Two posts, left and right, hold up the skin of a round robot body. Make them one part: 400 a year.

Datum is the body's axis and the foot's top face; x runs out through the post's middle.
- Foot and top ring, 504 mm apart, each hold the post by two M4 screws at x = 128, y = ±7.
- Two rolled covers of 133.5 mm inner radius end on the post, 3 degrees to each side of its middle, and leave a 14 mm strip of it bare between them. Their M3 screws sit 6 degrees to each side, at heights 20, 170, 330 and 485, and point at the axis.
- On one side of the body, the inner face at x = 123 carries a cable comb (two M4 screws, y = ±11.5, height 232) and a circuit board (four M3 screws, 80 high by 32 wide, centred at height 385).

The loads are small: the covers, the cables and part of the ring's support.

The post needs a flat inside for comb and board, and an outside that meets a round cover squarely at two lines of screws. That is one constant section along 504 mm, and 400 posts use about 200 m a year, so I extrude it in 6063 and only saw, drill and tap.

The section is 42 mm wide and about 9 to 10 mm thick. Its outside has three facets with corners at 3 and 9 degrees, on the covers' inner radius. Each cover screw lands in the middle of a facet and stands square to it. The sheet rests on the facet's two corners, with only 0.2 mm under it between them. A round outside would start the drill as well, for it falls off by less than 0.01 mm across a 3 mm hole, but the facet gives a flat by which to set the post square under the drill.

The end threads sit near the middle of the thickness, with over 2 mm of metal each side. Both posts get the holes for comb and board. On one they stay empty, which costs less than keeping two parts.

The part in build123d (millimetres):

```python
"""Side post."""

import math
from build123d import *

PITCH = {2: 0.4, 2.5: 0.45, 3: 0.5, 4: 0.7, 5: 0.8, 6: 1, 8: 1.25}
SHEET = 1.5
FOOT_T = 20
BODY_R = 135
BODY_IN = BODY_R - SHEET
FRAME_TOP = 524
FRAME_H = FRAME_TOP - FOOT_T
POST_X, POST_FACETS, POST_ENDS = 123, (3, 9), [(128, -7), (128, 7)]
COVER_SCREW = 6
COVER_LEVELS = (20, 170, 330, 485)
BOARD_HOLES = (80, 32)
BOARD_Z = 405
COMB_Z = 252
COMB_SCREWS = 11.5
UP = (0, 0, 1)
DOWN = (0, 0, -1)
LEFT = (-1, 0, 0)
HANGING = (Align.CENTER, Align.CENTER, Align.MAX)
CUT = Mode.SUBTRACT


def polar(r, angle):
    return r * math.cos(math.radians(angle)), r * math.sin(math.radians(angle))


def grid(a, b):
    return [(x * a / 2, y * b / 2) for x in (-1, 1) for y in (-1, 1)]


def on(z, spots, out=UP):
    """Mouths of holes in a level face; each mouth's z axis points out of the metal."""
    return facing(out, [(x, y, z) for x, y in spots])


def facing(out, points):
    return [Plane(origin=p, z_dir=out).location for p in points]


def radial(r, angles, levels):
    return [Plane(origin=(*polar(r, a), z), z_dir=(*polar(1, a), 0)).location for a in angles for z in levels]


def drill(mouths, d, depth):
    with Locations(*mouths):
        with Locations((0, 0, 0.3)):
            Cylinder(d / 2, depth + 0.3, align=HANGING, mode=CUT)


def tap(mouths, m, depth):
    """A blind thread, its core hole two pitches deeper."""
    drill(mouths, m, depth)
    drill(mouths, round(m - PITCH[m], 1), depth + 2 * PITCH[m])


def layer(sketch, z0, z1, mode=Mode.ADD):
    extrude(Pos(0, 0, z0) * sketch, z1 - z0, dir=UP, mode=mode)


def outline(corners):
    """A polygon whose corners (x, y) are sharp and (x, y, radius) are rounded."""
    area = sum(a[0] * b[1] - a[1] * b[0] for a, b in zip(corners, corners[1:] + corners[:1]))
    with BuildSketch() as s:
        Polygon(*[c[:2] for c in (corners if area > 0 else corners[::-1])], align=None)
        for x, y, r in [c for c in corners if len(c) == 3]:
            fillet(s.vertices().sort_by_distance((x, y, 0))[0], r)
    return s.sketch


def both_sides(half):
    """An outline that is symmetric about the x axis, from its +y half."""
    return half + [(c[0], -c[1], *c[2:]) for c in half[::-1]]


POST_SECTION = both_sides([(POST_X, polar(BODY_IN, POST_FACETS[1])[1]), polar(BODY_IN, POST_FACETS[1]), polar(BODY_IN, POST_FACETS[0])])
POST_FACE_R = BODY_IN * math.cos(math.radians(COVER_SCREW - POST_FACETS[0]))
POST_COMB = facing(LEFT, [(POST_X, y, COMB_Z - FOOT_T) for y in (-COMB_SCREWS, COMB_SCREWS)])
POST_BOARD = facing(LEFT, [(POST_X, y, BOARD_Z - FOOT_T + z) for z, y in grid(*BOARD_HOLES)])

with BuildPart() as p:
    layer(outline(POST_SECTION), 0, FRAME_H)
    tap(on(0, POST_ENDS, DOWN) + on(FRAME_H, POST_ENDS), 4, 12)
    drill(radial(POST_FACE_R, (-COVER_SCREW, COVER_SCREW), COVER_LEVELS), 3, 12)
    drill(POST_COMB, 4, 12)
    drill(POST_BOARD, 3, 12)

result = p.part
```
